Behind the handle's slot in a 250 A breaker lie live metal and arc gas, and the curved shield on the handle is too short to cover the slot alone; this part must close what the shield leaves open, in every position of the handle. About the handle's pivot, the shield is 20 mm wide with an outer radius of 38 mm and reaches 30° either side of the knob, while the cover's recess above it has a radius of 39.4 mm and is at least 20.7 mm wide, with a slot 13.8 mm wide that reaches about 26° either side of upright. The knob is 12.5 mm wide and 10 mm thick and swings 18.5° either way, fixed walls stand 29 mm to each side of the pivot, and the yearly need is 2,000.

A cover fixed to the knob would have to reach 26 + 18.5 = 44.5° to each side, and at full swing its end would stand at 63°, or 35 mm from the pivot. The walls are at 29 mm. So the shutter is loose, and the knob takes it along for only half of its throw.

Its window is 22.4 mm long for a knob 10 mm thick. The knob moves about 9.4° from the middle before it pushes, and the shutter swings 9.1° either way. With a length of 48.5 mm it then laps the slot's far end by about 2 mm and stops 0.2 mm short of the wall. The window's far edge is never more than 26° from the knob, so the shield, at 30°, always covers it.

The gap between shield and cover is 1.4 mm. A 1 mm shell leaves 0.2 mm on each face. At 20 mm wide it laps the slot by 3 mm a side.

It is injection moulded in a V-0 grade of PBT with 30% glass, which is stiff at this thickness, insulating and flame-retardant; the plain grade burns.

The model, in OpenSCAD:

```openscad
// Slot shutter. It lies between shield and cover, and the knob takes it along for half of its throw. With the shield it keeps the slot shut in every position, with laps of 2 mm.

$fn = 360;

KNOB_W = 12.5;
DRAFT = 0.6;
KNOB_SEAT = 36.5;
SHIELD_R = 38;
SHIELD_W = 20;
SHIELD_PLAY = 0.2;
SHUTTER_T = 1;
SHUTTER_L = 48.5;
SHUTTER_WINDOW = 22.4;
SHUTTER_R = SHIELD_R + SHIELD_PLAY + SHUTTER_T;

// A centred oblong extruded so that its walls lean in by the draft angle.
module drafted(size, amount, angle = DRAFT) {
    lean = 2 * amount * tan(angle);
    linear_extrude(amount, scale = [1 - lean / size[0], 1 - lean / size[1]])
        square(size, center = true);
}

// The section of a shell that runs about the handle's pivot, which is the origin.
module curved_band(r, t) {
    difference() {
        circle(r);
        circle(r - t);
    }
}

foot = SHUTTER_R - 10;

difference() {
    intersection() {
        rotate([90, 0, 90])
            linear_extrude(SHIELD_W, center = true)
                curved_band(SHUTTER_R, SHUTTER_T);
        translate([0, 0, foot])
            drafted([2 * SHIELD_W, SHUTTER_L], SHUTTER_R + 1 - foot);
    }
    translate([0, 0, KNOB_SEAT])
        drafted([KNOB_W + 2 * SHIELD_PLAY, SHUTTER_WINDOW], SHUTTER_R + 1 - KNOB_SEAT, -DRAFT);
}
```
